Each wheel of a pool robot turns on a fixed 10 mm stainless axle, wetted by sandy pool water, at about 21 rpm. Two of these bearings, one from each end, line a hub 28 mm long and about 18.5 mm across. Its bore is 14 mm at both mouths and narrows inward by 0.65° a side. They also take end thrust, against a 15 mm washer outside and a 15.5 mm boss inside, whose faces are 31.4 mm apart. The radial load reaches 90 N if the drive stalls. At 81.5 mm radius the wheel may wobble by less than 1.5 mm. With four wheels to a robot, 160,000 are needed a year.

Acetal runs on stainless steel with only water between them, and at this volume it is injection moulded. The pressure is low: 90 N over 10 × 10 mm is about 0.9 MPa once the bore has bedded in.

Wobble decides the bore. It is closest near the flange, at just under 10.2 mm, and opens inward. The wheel is thus guided at two places 30 mm apart, and a clearance of 0.18 mm lets it tilt by 0.34°, or 0.5 mm at 81.5 mm radius, when new. A bore that has bedded in along its full 10 mm has worn to 10.4 mm throughout; the clearance is then 0.4 mm and the wobble 1.1 mm, still less than 1.5 mm.

The outside tapers with its seat and is 0.06 mm oversize, so it presses home evenly along its 9 mm. An 18 mm flange, 1.5 mm thick, stops it and takes the thrust. Two flanges and the hub make 31 mm, which leaves 0.4 mm of end play.

The model, in CadQuery:

```python
"""Wheel bush."""

import math
import cadquery as cq


def tan(degrees):
    return math.tan(math.radians(degrees))


RIB_DRAFT = 0.65  # ribs, bosses, bores and seats
AXLE_D = 10
BUSH_D = 14
BUSH_L = 9
BUSH_FLANGE_D = 18
BUSH_FLANGE_T = 1.5
WHEEL_PLAY = 0.2
PRESS = 0.06


def turned(*points):
    """The solid of revolution of a profile (r, z) about z."""
    return cq.Workplane("XZ").polyline(points).close().revolve(360, (0, 0), (0, 1))


def bush(hole, d, length, flange_d, draft):
    """z = 0 is the underside of the flange; hole is the bore's size there and d the seat's, which the outside exceeds by PRESS. The outside narrows as its seat does, the hole by draft."""
    r, inner = (d + PRESS) / 2, hole / 2
    return turned(
        (inner - length * tan(draft), -length),
        (r - 0.5, -length),
        (r - (length - 0.8) * tan(RIB_DRAFT), 0.8 - length),
        (r, 0),
        (flange_d / 2, 0),
        (flange_d / 2, BUSH_FLANGE_T),
        (inner + 0.4, BUSH_FLANGE_T),
        (inner + tan(draft), 1),
    )


def make_wheel_bush():
    """Closest at its flange, so that a wheel is guided at the two ends of its hub."""
    return bush(AXLE_D + WHEEL_PLAY, BUSH_D, BUSH_L, BUSH_FLANGE_D, -RIB_DRAFT)


result = make_wheel_bush()
```
